This slide carries one finger of a gripper and moves 5 mm radially in a greased, hard-anodised T-slot: neck 16 wide, rib room 23.6 × 9, both before the coat, rim at radius 60. The rib room starts at radius 6.5 with corners of 10 mm radius, which leave the drive wedge's guide standing. Heights are from the slot's floor. A hook on the drive wedge, leaning 24.06° to the axis, moves it both ways with up to 2,550 N; the hook's head is 11 wide and 4 thick on a 4.2 neck with 0.5 roots, with a groove 4.3 deep behind it for the slide's lips, its outer face at radius 17 at height 15.9 when open. A cover reaches to radius 17.6, from 16.1 to 18.1 high, and fingers must pass over it. The finger has two M5 screws 19 apart with Ø8 sleeves and an M4 midway, and loads the jaw with 1,780 N at 25 mm above its seat. A sensor in the floor at radius 49.5 needs a steel target, 5 long and up to 8.6 wide, adjustable over 5 mm from the outer end. Yearly need: 1,500.

The finger's force tips the jaw, so it wants long guides: the ribs run 43 mm of its 48.5 mm length at the neck, and 38 mm at their bevelled outer edges. Case-hardened 16MnCr5 is milled soft, its hook slot is broached, and guides, pad and hook faces are ground after hardening.

- The neck is 15.94 mm and the ribs 8.94 mm high, for 0.06 mm of play before the slot is coated. The coat takes up part of that, so each jaw is ground to suit its own coated slot, to 0.03 mm of play. Small reliefs at the foot of the neck let the grinding wheel run out.
- The pad stands at 18.5 mm, 0.4 mm above the cover. The inner end steps down to pass beneath it.
- The nose has a slanted T-slot 12 mm wide with lips 4 mm thick. Its corners have a 0.8 mm radius, because the lips bend there when the jaw closes.
- A groove in the sole, undercut on one side, takes the sensor's target. Half an M3 thread in its other side adjusts it from the outer end.
- Long pockets in the ribs hold grease.

The model, in FreeCAD:

```python
"""Jaw. The origin lies on its sole under the outer end, 0.03 above the slot's floor and at radius 58.5 when open; X points outward, Z up.

TOP_Z, SLOT_Z, COVER_Z, STEP_Z and SOLE_Z count from the gripper's mounting face, 35.5 below the slot's floor.
"""

import math
import FreeCAD as App
import Part
from FreeCAD import Vector

EDGE, LEAD, THREAD_LEAD = 0.3, 0.5, 0.2  # edge break, lead-in chamfer, countersink at a tapped hole's mouth
PLAY = 0.06  # running clearance, off the sliding piece
PITCH = {2: 0.4, 2.5: 0.45, 3: 0.5, 4: 0.7, 5: 0.8, 8: 1.25}  # ISO metric coarse
JAW_STROKE, PISTON_STROKE = 5, 11.2
RAMP = math.degrees(math.atan(JAW_STROKE / PISTON_STROKE))
TOP_Z = 54
SLOT_W = 16
SLOT_Z = 35.5
RIB_H = 9
COVER_Z = 51.6
STEP_Z = COVER_Z - 0.2  # the jaws' steps and the wedge's top pass under it
HOOK_R = 17
HOOK_T = 4
HOOK_NECK = 4.2
HOOK_ROOT = 0.5
JAW_END_R, PAD_L, RIB_W = 58.5, 33.5, 23
SOLE_Z = SLOT_Z + PLAY / 2
JAW_H = TOP_Z - SOLE_Z
JAW_L, RIB_L, RIB_BEVEL, RIB_ROOT = 48.5, 43, 35, 3  # the ribs' inner ends are bevelled, to pass the wedge's guide
RELIEF_Z, RELIEF_H, RELIEF_DEPTH = 9.05, 0.6, 0.2  # run-out for the grinding wheel at the foot of the neck
LIP_T, HOOK_SLOT_W, HOOK_SLOT_ROOT, LIP_LEAD = 4, 12, 0.8, 0.8  # the gaps beside the hook hold grease
HOOK_MOUTH_W = HOOK_NECK + 2 * HOOK_ROOT
FINGER_X, FINGER_PITCH, FINGER_M, MIDDLE_M = -15.5, 19, 5, 4
SLEEVE_D, SLEEVE_DEPTH = 8, 3.2  # H7 seats for centring sleeves
END_M, END_Y, END_Z = 2.5, 4.9, 6.7
FINGER_THREAD, MIDDLE_THREAD, END_THREAD = 9.5, 7, 4
GREASE_X, GREASE_L, GREASE_H, GREASE_DEPTH, GREASE_R = -21, 22, 3, 0.8, 10
TRACK_W, TRACK_H, TRACK_LIP, TRACK_WING_Y = 7.4, 4.6, 1.9, 5.2  # the sliding block's groove, undercut on one side
TRACK_L, TRACK_CORNER = 16, 3.5  # behind the block it is empty: the sensor's free zone
SPINDLE_M = 3
SPINDLE_SPOT = (-TRACK_W / 2, 3.2)
SPINDLE_THREAD = 9.5


def polar(r, angle):
    """The point r out along the ray at that angle."""
    a = math.radians(angle)
    return r * math.cos(a), r * math.sin(a)


def core_d(m):
    return round(m - PITCH[m], 2) if m < 8 else 6.8


def drilled(m, thread):
    """How deep the core hole under a blind thread is."""
    return round(thread + 1.6 * PITCH[m], 1)


def bore(d, depth, lead=0):
    """A hole down from the origin, with a 45 degree lead-in."""
    hole = Part.makeCylinder(d / 2, depth, Vector(0, 0, -depth))
    if lead:
        hole = hole.fuse(Part.makeCone(d / 2, d / 2 + lead, lead, Vector(0, 0, -lead)))
    return hole


def tapped(m, thread, lead=0):
    """A blind thread down from the origin."""
    return bore(m, thread, lead).fuse(bore(core_d(m), drilled(m, thread)))


def symmetric_prism(half, along):
    """Extrudes a profile that is symmetric about the XZ plane, from its corners on the +Y side."""
    points = half + [Vector(p.x, -p.y, p.z) for p in reversed(half)]
    return Part.Face(Part.makePolygon(points + points[:1])).extrude(along)


def rounded_box(length, width, height, radius, corner):
    """A box with rounded upright edges."""
    box = Part.makeBox(length, width, height, corner)
    return box.makeFillet(radius, [e for e in box.Edges if e.BoundBox.ZLength > height / 2])


def slot(a, b, r, height):
    """An upright prism with round ends, r around the line from a to b."""
    along = (b - a).normalize() * r
    side = Vector(-along.y, along.x, 0)
    wire = Part.Wire([
        Part.LineSegment(a - side, b - side).toShape(),
        Part.Arc(b - side, b + along, b + side).toShape(),
        Part.LineSegment(b + side, a + side).toShape(),
        Part.Arc(a + side, a - along, a - side).toShape(),
    ])
    return Part.Face(wire).extrude(Vector(0, 0, height))


def edges_at(shape, z):
    """The level edges at that height."""
    return [e for e in shape.Edges if abs(e.CenterOfMass.z - z) < 0.01]


def lip_top():
    """Where the lips' flank comes out of the jaw's step, from its outer end."""
    return HOOK_R - JAW_END_R - (HOOK_T + PLAY / 2) / math.cos(math.radians(RAMP))


neck, rib, nose, step = SLOT_W - PLAY, RIB_H - PLAY, -HOOK_T - LIP_T, STEP_Z - SOLE_Z
section = [
    Vector(0, RIB_W / 2 - EDGE, 0),
    Vector(0, RIB_W / 2, EDGE),
    Vector(0, RIB_W / 2, rib - EDGE),
    Vector(0, RIB_W / 2 - EDGE, rib),
    Vector(0, neck / 2, rib),
    Vector(0, neck / 2, RELIEF_Z),
    Vector(0, neck / 2 - RELIEF_DEPTH, RELIEF_Z),
    Vector(0, neck / 2 - RELIEF_DEPTH, RELIEF_Z + RELIEF_H),
    Vector(0, neck / 2, RELIEF_Z + RELIEF_H),
    Vector(0, neck / 2, JAW_H),
]
jaw = symmetric_prism(section, Vector(-JAW_L, 0, 0))
jaw = jaw.cut(Part.makeBox(JAW_L, RIB_W, JAW_H, Vector(-PAD_L - JAW_L, -RIB_W / 2, step)))
jaw = jaw.makeChamfer(EDGE, edges_at(jaw, JAW_H))

# The ribs' bevelled inner ends
x, y = polar(JAW_H, RIB_BEVEL)
bevel = Part.Face(Part.makePolygon([
    Vector(-JAW_L, neck / 2, 0),
    Vector(-RIB_L, neck / 2, 0),
    Vector(x - RIB_L, y + neck / 2, 0),
    Vector(-JAW_L, y + neck / 2, 0),
    Vector(-JAW_L, neck / 2, 0),
])).extrude(Vector(0, 0, RELIEF_Z))
root = Vector(-RIB_L, neck / 2, RELIEF_Z / 2)
bevel = bevel.makeFillet(RIB_ROOT, [e for e in bevel.Edges if (e.CenterOfMass - root).Length < 0.01])
jaw = jaw.cut(bevel).cut(bevel.mirror(Vector(0, 0, 0), Vector(0, 1, 0)))

# The slanted nose with the T-slot for the wedge's hook, and the lead-in on top of its lips
ramp = App.Placement(Vector(HOOK_R - JAW_END_R, 0, step), App.Rotation(Vector(0, 1, 0), -RAMP))
low = -2 * JAW_H
mouth = symmetric_prism([
    Vector(nose - JAW_H, RIB_W, low),
    Vector(nose, RIB_W, low),
    Vector(nose, HOOK_MOUTH_W / 2 + LEAD, low),
    Vector(nose + LEAD, HOOK_MOUTH_W / 2, low),
    Vector(-HOOK_T / 2, HOOK_MOUTH_W / 2, low),
], Vector(0, 0, 4 * JAW_H))
hook_slot = rounded_box(HOOK_T + PLAY, HOOK_SLOT_W, 4 * JAW_H, HOOK_SLOT_ROOT,
                        Vector(-HOOK_T - PLAY / 2, -HOOK_SLOT_W / 2, low))
jaw = jaw.cut(mouth.fuse(hook_slot).transformed(ramp.toMatrix()))

lead_x, lead_y, lead_z = lip_top() + LIP_LEAD, HOOK_SLOT_W / 2 + EDGE - 2 * LIP_LEAD, step - 1.9 * LIP_LEAD
lip_lead = slot(Vector(lead_x, -lead_y, lead_z), Vector(lead_x, lead_y, lead_z), 2 * LIP_LEAD, 4 * LIP_LEAD)
jaw = jaw.cut(lip_lead.makeChamfer(1.9 * LIP_LEAD, edges_at(lip_lead, lead_z)))

# Grease pockets in the ribs
for side in (-1, 1):
    pocket_y, pocket_z = side * (RIB_W / 2 - GREASE_DEPTH + GREASE_R), (rib - GREASE_H) / 2
    jaw = jaw.cut(slot(Vector(GREASE_X - GREASE_L / 2, pocket_y, pocket_z),
                       Vector(GREASE_X + GREASE_L / 2, pocket_y, pocket_z), GREASE_R, GREASE_H))

# The finger's seats and threads
jaw = jaw.cut(tapped(MIDDLE_M, MIDDLE_THREAD, THREAD_LEAD).translated(Vector(FINGER_X, 0, JAW_H)))
seat = bore(SLEEVE_D, SLEEVE_DEPTH, EDGE).fuse(tapped(FINGER_M, FINGER_THREAD))
for side in (-1, 1):
    jaw = jaw.cut(seat.translated(Vector(FINGER_X + side * FINGER_PITCH / 2, 0, JAW_H)))

# The holes in the end, and the sliding block's groove, which takes away half of the spindle's thread
to_end = App.Rotation(Vector(1, 1, 1), 120)  # turns X to Y, Y to Z and Z to X
end_hole = tapped(END_M, END_THREAD, THREAD_LEAD)
spindle_hole = tapped(SPINDLE_M, SPINDLE_THREAD, THREAD_LEAD)
for hole, spot in ((end_hole, (-END_Y, END_Z)), (end_hole, (END_Y, END_Z)), (spindle_hole, SPINDLE_SPOT)):
    jaw = jaw.cut(hole.transformed(App.Placement(Vector(0, *spot), to_end).toMatrix()))

jaw = jaw.cut(rounded_box(2 * TRACK_L, TRACK_W, TRACK_H, TRACK_CORNER, Vector(-TRACK_L, -TRACK_W / 2, 0)))
track_lead = rounded_box(2 * (TRACK_L + LEAD), TRACK_W + 2 * LEAD, 4 * LEAD, TRACK_CORNER + LEAD,
                         Vector(-TRACK_L - LEAD, -TRACK_W / 2 - LEAD, -2 * LEAD))
jaw = jaw.cut(track_lead.makeChamfer(2 * LEAD, edges_at(track_lead, 2 * LEAD)))
wing_x, wing_y = TRACK_L - TRACK_CORNER, TRACK_WING_Y - TRACK_CORNER
jaw = jaw.cut(slot(Vector(-wing_x, wing_y, TRACK_LIP), Vector(wing_x, wing_y, TRACK_LIP),
                   TRACK_CORNER, TRACK_H - TRACK_LIP))

result = jaw.removeSplitter()
Part.show(result)
```
